On the lid of a tool chest, this part catches the wire loop of a toggle latch, two to a chest and 40,000 a year. From the lid's seam and front face, the loop's 1.8 mm crossbar lies 5.5 mm out and would rest with its lower edge 12.1 mm up, but must be stretched by 0.9 mm so that the latch stays tight; its legs are 18 mm apart between centres, and it pulls down with up to about 180 N. Two rivets 8 mm above the seam and 26.8 mm apart hold it, each with a 5 mm shoulder 2.8 mm long, and the latch below reaches to 1.2 mm under the seam.

The loop needs a seat exactly 13.0 mm above the seam, the 12.1 mm plus the 0.9 mm stretch, and something to stop it slipping outward.

Both come from one pressing of 0.8 mm DC01. A raised hook 11.4 mm wide fits between the loop's legs. Its two side walls are cut off at 13.0 mm and carry the wire. Above 6.6 mm out, just clear of the wire, the hook runs on another 2.2 mm as a lip.

Around it is a pad of 38 x 14.4 mm with a rim 3 mm deep. The rivets' shoulders are 0.2 mm shorter than that, so they clamp the pad without crushing it. Slots separate hook and rim where they would meet. The holes are pierced after forming, which keeps their place, and nickel plating suits a part that wire rubs on.

The model, in OpenSCAD:

```openscad
// Keeper.

$fn = 96;

SHOULDER_HOLE = 5.2;
LT = 0.8;
PAD_H = 3;
PAD_R = 2.4;
PAD_CORNER = 4;
KEEPER_W = 38;
KEEPER_H = 14.4;
KEEPER_Y = 8;
LATCH_RIVET_X = [-13.4, 13.4];
HOOK_W = 11.4;
HOOK_OUT = 10.2;
PRELOAD = 0.9;
LOOP_SEAT = [13, 5.5];
WIRE_D = 1.8;
eps = 0.01;

seat = LOOP_SEAT[0] - WIRE_D / 2 + PRELOAD;
low = KEEPER_Y - KEEPER_H / 2;

function both_sides(half) =
    concat(half, [for (i = [len(half) - 1 : -1 : 0]) [-half[i][0], half[i][1]]]);

function arc(center, r, from, to) =
    let (n = $fn / 4)
    [for (i = [0 : n]) let (a = from + (to - from) * i / n) center + r * [cos(a), sin(a)]];

// A shallow pan with a round rim: its outside (inset 0) or inside (inset one thickness).
// A cutter runs past the open faces by overlap.
module pad_form(inset, overlap = 0) {
    corner = PAD_CORNER - inset;
    rim = PAD_R - inset;
    top = PAD_H - inset;
    translate([0, KEEPER_Y, 0])
        hull()
            for (x = [-1, 1], y = [-1, 1])
                translate([x * (KEEPER_W / 2 - PAD_CORNER), y * (KEEPER_H / 2 - PAD_CORNER), 0])
                    rotate_extrude()
                        polygon(concat(
                            [[0, -overlap], [corner, -overlap]],
                            arc([corner - rim, top - rim], rim, 0, 90),
                            [[0, top]]
                        ));
}

module keeper_form(inset, overlap = 0) {
    root = HOOK_W / 2 + PAD_R - LT;
    root_r = PAD_R - LT + inset;
    top_r = PAD_R - inset;
    pad_form(inset, overlap);
    // hat
    translate([0, KEEPER_Y, 0])
        rotate([90, 0, 0])
            linear_extrude(KEEPER_H + 2 * overlap, center = true)
                polygon(both_sides(concat(
                    [[root + 0.5, -overlap], [root + 0.5, PAD_H - inset]],
                    arc([root, PAD_H - inset + root_r], root_r, 270, 180),
                    arc([HOOK_W / 2 - inset - top_r, HOOK_OUT - inset - top_r], top_r, 0, 90)
                )));
}

// reliefs between hook and rims
module upper_reliefs() {
    for (s = [-1, 1])
        translate([s * (HOOK_W / 2 + 1.5) - 3.6 / 2, seat, -eps])
            cube([3.6, KEEPER_H, HOOK_OUT + 1]);
}

module lower_reliefs() {
    relief_h = 2 * PAD_R + 0.4;
    for (s = [-1, 1])
        translate([s * (HOOK_W / 2 + 2.5) - 1.6 / 2, low - relief_h / 2, -eps])
            cube([1.6, relief_h, HOOK_OUT + 1]);
}

// the loop's seat, behind the hook's lip
module loop_seat() {
    translate([-(HOOK_W + 1) / 2, seat, -eps])
        cube([HOOK_W + 1, KEEPER_H, LOOP_SEAT[1] + WIRE_D / 2 + 0.2 + eps]);
}

module keeper() {
    difference() {
        keeper_form(0);
        keeper_form(LT, eps);
        for (x = LATCH_RIVET_X)
            translate([x, KEEPER_Y, -eps])
                cylinder(d = SHOULDER_HOLE, h = HOOK_OUT + 1);
        upper_reliefs();
        lower_reliefs();
        loop_seat();
    }
}

keeper();
```
